Opposite its servo, a leg joint of a small walking robot turns on a pin that stands in a 6 mm plastic plate and carries a ball bearing; a robot has twelve such joints, and twelve pins are needed a year. Measured outward from the plate's outer face, the bearing's inner ring (bore 4, outside 5.2) lies from 2.6 to 5.6 mm, and an M2.5x5 button screw has to clamp it from outside. The plate has a 5 mm hole that opens to 7.2 from 4 mm inside that face inward, a servo's case covers it at 5 mm inside at the closest, and a hard landing puts up to 65 N on the bearing.

The pin must not creep out of plastic, so it has a head on the servo's side, 7 mm across and 0.9 thick. That leaves 0.1 mm under the case. The shank is 5.06 mm, knurled and pressed into the 5 mm hole.

The shank runs on 2.6 mm past the plate and ends in a shoulder for the inner ring. At 5.06 it stays inside the ring's 5.2 and can't rub on the shield. The journal is 3.99 mm and stops 0.2 short of the ring's outer face, so the screw clamps the ring and not the pin.

Bending is worst at the plate's face: 65 N × 4.1 mm on the 5.06 mm shank with its 2.5 mm thread is 22 MPa. That is far below what the steel bears.

It is turned from bar in 303, which cuts and taps easily. The tap drill goes right through, so the small thread has no blind end.

CAD program (build123d, mm):

```python
"""Idler pin. Knurled, and pressed through its plate from the servo's side; the screw in its end clamps the inner ring.
z = 0 is the top of the servo's mounting lugs; the plate's outer face lies at z = -35, and outward is -z."""

import math
from collections import namedtuple
from build123d import *

PLATE = 6
TAP_DRILL = {2: 1.6, 2.5: 2.05, 3: 2.5}
Servo = namedtuple("Servo", "name length width nose depth lug_t lug_reach hole_pitch hole_across screw inset rated stall speed amps")
STANDARD = Servo("Servo", 41, 20, 10, 30, 2.5, 7, 48, 10, 3, 2.5, 0.7, 2.0, 375, 2.5)
SPAN = STANDARD.depth - 1  # between the two plates of a block: the case sits 1 deep in the second
BASE_OUT = -SPAN - PLATE  # that plate's outer face
IDLER = BASE_OUT - 1  # the inner face of the plate that carries the bearing
BEARING_BORE = 4
BEARING_W = 3
FLANGE_T = 0.6
BEARING_SEAT = IDLER - 4  # the floor of the round recess
BEARING_IN = BEARING_SEAT + BEARING_W - FLANGE_T
PIN_D, PIN_PRESS, PIN_PLAY, PIN_THREAD = 5, 0.06, 0.01, 5.5
PIN_HEAD_D, PIN_HEAD_T, PIN_HEAD_SEAT = 7, 0.9, -SPAN - 2
PIN_END, PIN_CHAMFER = BEARING_IN - BEARING_W + 0.2, 0.2  # it ends just inside the inner ring
AXIS = [(0, 0)]


def bore(points, d, z0, z1, on=Plane.XY, lead=0):
    """Round holes from their mouth at z0 to z1."""
    way = on.z_dir * math.copysign(1, z1 - z0)
    with BuildSketch(on.offset(z0)) as holes:
        with Locations(*points):
            Circle(d / 2)
    extrude(holes.sketch, amount=abs(z1 - z0), dir=way, mode=Mode.SUBTRACT)
    if lead:
        with Locations(*[Plane(on.from_local_coords((x, y, z0)), z_dir=way) for x, y in points]):
            Cone(d / 2 + lead, d / 2, lead, align=(Align.CENTER, Align.CENTER, Align.MIN), mode=Mode.SUBTRACT)


def turned(profile):
    """A round part from its half section, as (radius, z)."""
    with BuildSketch(Plane.XZ) as half:
        Polygon(*profile, align=None)
    revolve(half.sketch, Axis.Z)


head, shank, journal, end, edge = PIN_HEAD_D / 2, (PIN_D + PIN_PRESS) / 2, (BEARING_BORE - PIN_PLAY) / 2, PIN_END, PIN_CHAMFER
with BuildPart() as part:
    turned([(0, PIN_HEAD_SEAT + PIN_HEAD_T), (head, PIN_HEAD_SEAT + PIN_HEAD_T), (head, PIN_HEAD_SEAT), (shank, PIN_HEAD_SEAT), (shank, BEARING_IN + edge),
            (shank - edge, BEARING_IN), (journal, BEARING_IN), (journal, end + edge), (journal - edge, end), (0, end)])
    bore(AXIS, 2.5, end, end + PIN_THREAD)
    bore(AXIS, TAP_DRILL[2.5], end, PIN_HEAD_SEAT + PIN_HEAD_T)

result = part.part
```
